A small spur wheel is wanted for the forearm roll drive of a robot. It sits on the hollow input of a strain wave reducer and is driven by a motor pinion.

Measure from the input's end face, toward the motor. The input is 41.98 mm in diameter for the last 6.5 mm behind that face, has a 29 mm bore, and carries six M3 threads on a 35.5 mm circle. The pinion has 47 teeth, module 1, 20°, on a centre distance of 48.5 mm; its teeth lie from 0.5 to 13.5 mm. A fixed 27 mm tube with cables inside runs through the middle and must not be touched. The pocket round the wheel is 54 mm in diameter, with its floor at 17.5 mm.

Peak torque is only 2.5 N m, but speed reaches 5,400 rpm, in grease. Run-out matters more than strength. Yearly need: 300.

Centre distance and pinion fix 50 teeth, so the tip circle is 52 mm and runs 1 mm clear of the pocket. The tooth force is small, 2.5 N m / 25 mm = 100 N, and a 10 mm face is plenty. It lies within the pinion's 13 mm, so small axial errors don't matter.

At 5,400 rpm the pitch line moves at 14 m/s, and run-out would be heard. The wheel therefore doesn't rely on its screws for centring. A 46 mm hub reaches 4 mm over the input's end with a 42 mm recess. I grind that recess after hardening has moved the metal, and the teeth last, true to the recess.

A grinding wheel leaves a radius in the recess's corner, and even one of 0.3 mm would hold the input's square edge 0.2 mm off the floor. The recess therefore has a relief groove in that corner, 1 mm wide and 0.3 mm deep in both wall and floor, turned before hardening. 2.7 mm of ground wall is left to centre the input; 1.7 mm of hub remains outside the groove, and 0.55 mm of floor between it and the screw holes.

Six M3 screws clamp through 12 mm of hub. The 29 mm bore matches the input's and leaves 1 mm all round the fixed tube.

16MnCr5, turned, drilled, hobbed and case-hardened, gives teeth that last in grease. The load alone would allow them unground, but at 14 m/s what hardening does to their shape would be heard, so I grind their flanks.

The part in FreeCAD (millimetres):

```python
"""Roll wheel. z = 0 is its face toward the motor, and z rises toward the input, whose end face lies at z = 12, on the recess's floor."""

import math
import FreeCAD as App
import Part
from FreeCAD import Vector

CLEAR = {3: 3.4, 4: 4.5, 5: 5.5, 6: 6.6, 8: 9, 10: 11, 12: 13.5, 16: 17.5}


class Bolts:
    """A set of screws: thread, the thickness that they clamp, and their places on the face."""

    def __init__(self, m, grip, places):
        self.m = m
        self.grip = grip
        self.places = places


def polar(r, angle):
    return Vector(r * math.cos(math.radians(angle)), r * math.sin(math.radians(angle)), 0)


def ring(pcd, count, start=0):
    return tuple(polar(pcd / 2, start + 360 * k / count) for k in range(count))


BACKLASH = 0.1
WAVE_END_D = 42
WAVE_BORE = 29
ROLL_WHEEL_BOLTS = Bolts(3, 12, ring(35.5, 6))
ROLL_MODULE, ROLL_TEETH = 1, (47, 50)
WHEEL_FACE = 10
WHEEL_HUB = 46
WHEEL_RECESS = 4
RELIEF_W, RELIEF_DEPTH = 1, 0.3  # groove in the recess's corner, in both wall and floor, where the grinding wheel runs out


def passed(bolts):
    """Clearance holes for a set of screws."""
    return [Part.makeCylinder(CLEAR[bolts.m] / 2, bolts.grip, place) for place in bolts.places]


def half_tooth(module, teeth, r):
    """Half the angle of an involute tooth at radius r, in degrees."""
    pressure = math.radians(20)
    pitch_r = module * teeth / 2
    at = math.acos(min(pitch_r * math.cos(pressure) / r, 1))
    return math.degrees((math.pi * module - 2 * BACKLASH) / (4 * pitch_r) + math.tan(pressure) - pressure - math.tan(at) + at)


def gear_outline(module, teeth):
    """Involute spur teeth, 20 degrees, with a tooth on +x."""
    pitch_r, step = module * teeth / 2, 360 / teeth
    tip, root = pitch_r + module, pitch_r - 1.25 * module
    foot = max(pitch_r * math.cos(math.radians(20)), root + 0.38 * module)
    flank = [(r, half_tooth(module, teeth, r)) for r in (foot, (foot + tip) / 2, tip)]
    heel = min(flank[0][1] + math.degrees(0.14 * module / root), 0.47 * step)
    edges = []
    for a in (k * step for k in range(teeth)):
        rising = [polar(r, a - half) for r, half in flank]
        falling = [polar(r, a + half) for r, half in flank[::-1]]
        edges += [
            Part.LineSegment(polar(root, a - heel), rising[0]).toShape(),
            Part.Arc(*rising).toShape(),
            Part.LineSegment(rising[2], falling[0]).toShape(),
            Part.Arc(*falling).toShape(),
            Part.LineSegment(falling[2], polar(root, a + heel)).toShape(),
            Part.LineSegment(polar(root, a + heel), polar(root, a + step - heel)).toShape(),
        ]
    return Part.Face(Part.Wire(edges))


WHEEL_L = ROLL_WHEEL_BOLTS.grip + WHEEL_RECESS

wheel = gear_outline(ROLL_MODULE, ROLL_TEETH[1]).extrude(Vector(0, 0, WHEEL_FACE))
wheel = wheel.fuse(Part.makeCylinder(WHEEL_HUB / 2, WHEEL_L)).removeSplitter()

# Bore, recess with its relief groove, and the chamfer at the recess's mouth
floor = WHEEL_L - WHEEL_RECESS
lead = 0.3
outer, inner = WAVE_END_D / 2 + RELIEF_DEPTH, WAVE_END_D / 2 - RELIEF_W
section = [
    (0, 0),
    (WAVE_BORE / 2, 0),
    (WAVE_BORE / 2, floor),
    (inner, floor),
    (inner, floor - RELIEF_DEPTH),
    (outer, floor - RELIEF_DEPTH),
    (outer, floor + RELIEF_W),
    (WAVE_END_D / 2, floor + RELIEF_W),
    (WAVE_END_D / 2, WHEEL_L - lead),
    (WAVE_END_D / 2 + lead, WHEEL_L),
    (0, WHEEL_L),
    (0, 0),
]
profile = Part.Face(Part.makePolygon([Vector(r, 0, z) for r, z in section]))
wheel = wheel.cut(profile.revolve(Vector(0, 0, 0), Vector(0, 0, 1), 360))

wheel = wheel.cut(passed(ROLL_WHEEL_BOLTS))

result = wheel.removeSplitter()
Part.show(result)
```
